The folding arms of our spraying drone need a fixed hinge half, 1,200 a year. Zero is on the arm's axis, straight above the pivot; x points outward, z up.

- Inboard: a 35 mm tube, whose end stands at x = -49.
- Pivot: 8 mm, level and across the arm, at z = -24. The moving half has a lug 15.94 mm wide there. It swings 90° down, and when open it closes upward against your part on the plane z = 0, as far out as x = 38. From there a 6.2 mm inside corner leads up to its face at x = 44.3.
- Lock: a sleeve screws inward, on a thread of the moving half, over both halves to x = 30. It wedges on a cone that tapers 1 in 8 on diameter and measures 45 mm at x = 43.
- Below: a stow bracket with a flat top at z = -33 and M4 screws at x = -40 and -24.
- A cable with a 22 × 10.5 mm plug is drawn through.

The rotor lifts with 195 N at x = 445. Expect mist and grit.

Thrust turns the moving half up against a tongue on this part. The tip's lower edge is rounded at 6.7 mm to clear the moving half's corner, so the tongue's flat ends at x = 37.3. There the force is 195 × 445 / 37.3 = 2.3 kN. A half-round tongue, 47 mm outside and 40 mm inside, sees about 84 MPa at its root, well within 6061-T6. The tongue's outside carries the locking cone, and its inner corner is rounded at 6.2 mm.

Below the axis, a fork with a 16 mm gap holds the lug between two 9.5 mm ears. The pivot bears that force less the thrust, and presses on them with (2,330 - 195) / (2 × 8 × 9.5) = 14 MPa.

The tube is bonded in a 35.3 mm socket, 51 mm deep. Short M4 screws locate it from both sides, level with the axis, where bending stress is lowest. The smallest bore is 32 mm, so the plug passes.

I start from a keyhole-shaped extrusion with that bore in it, turn both ends, then mill fork, tongue and flats. Solid bar would mostly become chips.

The model, in OpenSCAD:

```openscad
// Hinge root.

$fn = 96;

SOCKET_D = 35.3;
SCREW_FLAT = 22;  // seat of an M4 x 6 that locates a tube: it lies on the neutral axis, and its tip ends in the tube's wall
CABLE_BORE = 32;
PIVOT_DROP = 24;
PIVOT_D = 8;
HINGE_D = 47;
COLLAR_D = 45;
ROOT_END = -100;
ROOT_SEAT = -49;
KEEL_END = -48;
ROOT_HOLLOW_END = -45;
FORK = 35;
GAP = 16;
HOLLOW = 40;
EAR_R = 9;
FORK_BACK = -15;
SCARF_R = 6.2;  // inside corners of the scarf
LOCK_TIP = 44;
LOCK_CONE = [26, LOCK_TIP - 1];  // on this cone the sleeve wedges root and knuckle together
LOCK_TAPER = 1 / 8;
HINGE_SCREWS = [-85, -65];
HINGE_FLAT = [-92, -58];
CLIP_SCREWS = [-40, -24];
M4 = 4;
M4_PITCH = 0.7;
KEEL_LOW = -PIVOT_DROP - EAR_R;
eps = 0.01;

// Points of an arc from angle a to angle b.
function arc(centre, r, a, b, steps = 24) =
    [for (i = [0:steps]) let (t = a + (b - a) * i / steps) centre + r * [cos(t), sin(t)]];

// The locking cone at x, as a corner of a turned profile.
function cone(x) = [COLLAR_D + (LOCK_CONE[1] - x) * LOCK_TAPER, x];

// Revolves corners [diameter, place along the x axis].
module turned(profile) {
    rotate([0, 90, 0])
        rotate_extrude()
            polygon([for (p = profile) [p[0] / 2, p[1]]]);
}

// An M4 hole along +z; the thread stands at its major diameter.
module tapped(thread, depth) {
    translate([0, 0, -eps]) {
        cylinder(d = M4 - M4_PITCH, h = depth + eps);
        cylinder(d = M4, h = thread + eps);
    }
}

// A bore with a lead-in, from its mouth to its seat.
module socket(d, mouth, seat, lead = 0.5) {
    inward = sign(seat - mouth);
    turned([
        [0, mouth - inward * eps],
        [d + 2 * lead, mouth - inward * eps],
        [d + 2 * lead, mouth],
        [d, mouth + inward * lead],
        [d, seat],
        [0, seat]
    ]);
}

// The keyhole section of a hinge half.
module hinge_section() {
    difference() {
        union() {
            circle(d = HINGE_D);
            translate([-FORK / 2, KEEL_LOW]) square([FORK, -KEEL_LOW]);
        }
        circle(d = CABLE_BORE);
    }
}

module root_scarf() {
    r = SCARF_R + 0.5;
    rotate([90, 0, 0])
        linear_extrude(2 * HINGE_D, center = true)
            polygon(concat(
                [[LOCK_TIP + 16, -50], [LOCK_TIP + 16, r]],
                arc([LOCK_TIP - r, r], r, 0, -90),
                arc([EAR_R + SCARF_R, -SCARF_R], SCARF_R, 90, 180),
                arc([0, -PIVOT_DROP], EAR_R, 0, -90),
                [[0, -50]]
            ));
}

module fork_slot() {
    translate([0, 0, KEEL_LOW - eps])
        linear_extrude(-KEEL_LOW - 10 + eps)
            hull() {
                for (side = [-1, 1])
                    translate([FORK_BACK + SCARF_R, side * (GAP / 2 - SCARF_R)])
                        circle(r = SCARF_R);
                translate([EAR_R, -GAP / 2]) square([EAR_R + 8, GAP]);
            }
}

// The flat for the screws' heads.
module root_flat() {
    translate([HINGE_FLAT[0], SCREW_FLAT, -20])
        cube([HINGE_FLAT[1] - HINGE_FLAT[0], 2, 40]);
}

difference() {
    translate([ROOT_END, 0, 0])
        rotate([90, 0, 90])
            linear_extrude(LOCK_TIP - ROOT_END)
                hinge_section();

    // collar
    turned([
        [COLLAR_D - 2, ROOT_END - eps],
        [COLLAR_D - 2, ROOT_END],
        [COLLAR_D, ROOT_END + 1],
        [COLLAR_D, KEEL_END],
        [80, KEEL_END],
        [80, ROOT_END - eps]
    ]);

    // seat of the locking sleeve
    turned([
        [COLLAR_D - 2, LOCK_TIP + eps],
        [COLLAR_D - 2, LOCK_TIP],
        cone(LOCK_CONE[1]),
        cone(LOCK_CONE[0]),
        [80, LOCK_CONE[0]],
        [80, LOCK_TIP + eps]
    ]);

    socket(SOCKET_D, ROOT_END, ROOT_SEAT);
    socket(HOLLOW, LOCK_TIP, ROOT_HOLLOW_END);
    root_scarf();
    fork_slot();

    // pivot
    translate([0, 0, -PIVOT_DROP])
        rotate([90, 0, 0])
            cylinder(d = PIVOT_D, h = 2 * FORK, center = true);

    // the tube's screws, level with the arm's axis
    for (side = [0, 1])
        mirror([0, side, 0]) {
            root_flat();
            for (x = HINGE_SCREWS)
                translate([x, SCREW_FLAT, 0])
                    rotate([90, 0, 0])
                        tapped(7, 10);
        }

    for (x = CLIP_SCREWS)
        translate([x, 0, KEEL_LOW])
            tapped(17.5, 20);
}
```
